This piece closes the top and bottom of a hollow steel door leaf and holds its two skins apart; the same piece should serve both ends, so we need 10,000 a year.

The skins' inner faces are 42.1 apart. The outer skin is a tray whose side walls stand 905.5 apart at the outer skin and 902.9 at the inner one, because one wall slopes. Each wall ends in a lip 1.2 thick that lies against the inner skin and reaches 13.4 in from the wall.

A foam filling starts 66 from the leaf's bottom and ends 65 below the skins' top edges; it must not get hot. The piece is welded to both skins. At the top a separate sheet covers it against rain. The door hangs outdoors.

A U section does the job with one bend to each skin: its back holds the skins apart, and its flanges give flat faces to weld to. It is 42.1 wide outside, in 1.5 mm galvanised steel, notched in the strip and roll formed, then painted with the leaf.

The flanges are 20 deep. That is room for the welds and leaves about 45 mm to the foam.

The length is 900.4, so the piece fits between the tray's walls with just over 1 mm a side at the narrow inner skin. It slides in from the tray's open end, since the lips stand only 876 apart. Its ends can stay square despite the sloping wall.

The tray's lips take up 1.2 mm of the space at each end. The inner flange is therefore cut away there over 13.6 mm, and clears the lips by more than 1 mm. The outer flange runs the full length.

CAD program (CadQuery, mm):

```python
"""End channel. Its inner flange, on the +Y side, is notched for the tray's lips."""

import cadquery as cq

OPEN_W = 914
GAP = 3
LEAF_W = OPEN_W - 2 * GAP
LEAF_T, SKIN_T, LIP, BEVEL = 44.5, 1.2, 14, 1 / 16
CORE_T = LEAF_T - 2 * SKIN_T
BACK_W = LEAF_W - BEVEL * LEAF_T
CHANNEL_T, CHANNEL_LEG = 1.5, 20
LENGTH = BACK_W - 4 * SKIN_T


def bar(width, top, radius):
    """Solid bar down to the ends of the legs, with its top edges rounded."""
    return (
        cq.Workplane("XY", origin=(0, 0, -CHANNEL_LEG))
        .box(LENGTH, width, CHANNEL_LEG + top, centered=(True, True, False))
        .edges("|X and >Z")
        .fillet(radius)
    )


# U with its back on the XY plane and its legs down
channel = bar(CORE_T, 0, 2 * CHANNEL_T).cut(
    bar(CORE_T - 2 * CHANNEL_T, -CHANNEL_T, CHANNEL_T)
)

notches = (
    cq.Workplane("XY", origin=(0, CORE_T / 2, 0))
    .pushPoints([(-BACK_W / 2, 0), (BACK_W / 2, 0)])
    .box(2 * LIP + 4, 6 * CHANNEL_T, 2 * CHANNEL_LEG)
)

result = channel.cut(notches)
```
